A fixed shelf in a wardrobe bay closes the compartments below and carries a drawer unit above. x is from mid-length, y from mid-depth, rear positive.

1. Uprights 954 mm apart carry bolts for 15 mm cams at y ±208 and dowels at ±176. The cams are centred 34 mm in.
2. A divider stands below at x 0, screwed from above at y ±144, with dowels at ±112.
3. Two drawer walls, 18 mm thick, stand on top at x ±411, screwed from below at y ±144, with dowels at ±112. Each brings up to 390 N.
4. Behind, a plastic joining strip has its front face at y 276.8. One 3 mm screw holds it, at x 0.
5. The front edge shows, at y −278.
6. Two per wardrobe, so 1,200 a year.

The drawer walls look like a heavy load, but they stand only 66 mm from the uprights. Between upright and divider the moment is 390 × 66 × 411 / 477 = 22,200 N·mm. On a section 554 mm deep and 18 mm thick that is 0.7 MPa, so ordinary 18 mm melamine-faced MDF is enough.

The cams open downwards, where the drawer unit cannot block them. Screws for the drawer walls come from below and those for the divider from above, each with a countersunk head. Dowels beside them place the walls first.

The rear edge stops at 276.8 mm, so that it meets the joining strip, and has a 2 mm pilot hole for the strip's screw. The board is 553.8 mm deep and a 1 mm band finishes the front. Router and horizontal borer do all the drilling.

The part in CadQuery (millimetres):

```python
"""Cubby top."""

import cadquery as cq

T = 18
BAND_T = 1                      # ABS edge band on each edge that shows; the board is cut short by so much
DEPTH = 556
BAY = 954
FRONT, REAR = -DEPTH / 2, DEPTH / 2
CUBBY_Z = 584
CAM_D, CAM_DEPTH, CAM_EDGE, BORE_D = 15, 13.5, 34, 8
DOWEL_D = 8
FACE_DEPTH = 12
END_DEPTH = 21
OUTER_ROWS, INNER_ROWS = (208, 176), (144, 112)     # fastener and dowel, each way from half depth
SCREW_D = 4
CLEAR_D = 4.5
FRONT_W = 840
SPACER_X = (FRONT_W - T) / 2
BACK_T = 3
STRIP_WALL = 1
STRIP_GAP = 3.4
STRIP_PILOT = 2
STRIP_Z = CUBBY_Z - T / 2                           # the strip's one screw, at half the board's thickness
SHELF_REAR = REAR - STRIP_WALL - (STRIP_GAP - BACK_T) / 2                           # against the strip


def shelf_board(width, front=FRONT + BAND_T, rear=REAR, rows=OUTER_ROWS):
    """A fixed shelf, with cams and dowels at its ends."""
    fastener, dowel = rows
    board = (
        cq.Workplane("XY", origin=(0, front, -T))
        .box(width, rear - front, T, centered=(True, False, False))
        .faces("<Z").workplane(origin=(0, 0, -T))
        .rarray(width - 2 * CAM_EDGE, 2 * fastener, 2, 2)
        .hole(CAM_D, CAM_DEPTH)
    )
    for end in ("<X", ">X"):
        board = (
            board.faces(end).workplane(origin=(0, 0, -T / 2))
            .pushPoints([(-fastener, 0), (fastener, 0)])
            .hole(BORE_D, CAM_EDGE)
            .faces(end).workplane(origin=(0, 0, -T / 2))
            .pushPoints([(-dowel, 0), (dowel, 0)])
            .hole(DOWEL_D, END_DEPTH)
        )
    return board


def screw_face(board, head_side, dowel_side, xs, rows=INNER_ROWS):
    """Countersunk screws from one face, dowels in the other."""
    fastener, dowel = rows
    return (
        board.faces(head_side).workplane(origin=(0, 0, 0))
        .pushPoints([(x, y) for x in xs for y in (-fastener, fastener)])
        .cskHole(CLEAR_D, 2 * SCREW_D, 90)
        .faces(dowel_side).workplane(origin=(0, 0, 0))
        .pushPoints([(x, y) for x in xs for y in (-dowel, dowel)])
        .hole(DOWEL_D, FACE_DEPTH)
    )


part = shelf_board(BAY, rear=SHELF_REAR)
part = screw_face(part, ">Z", "<Z", [0])
part = screw_face(part, "<Z", ">Z", [-SPACER_X, SPACER_X])
part = (
    part.faces(">Y").workplane(origin=(0, SHELF_REAR, STRIP_Z - CUBBY_Z))
    .pushPoints([(0, 0)])
    .hole(STRIP_PILOT, END_DEPTH)
)

result = part
```
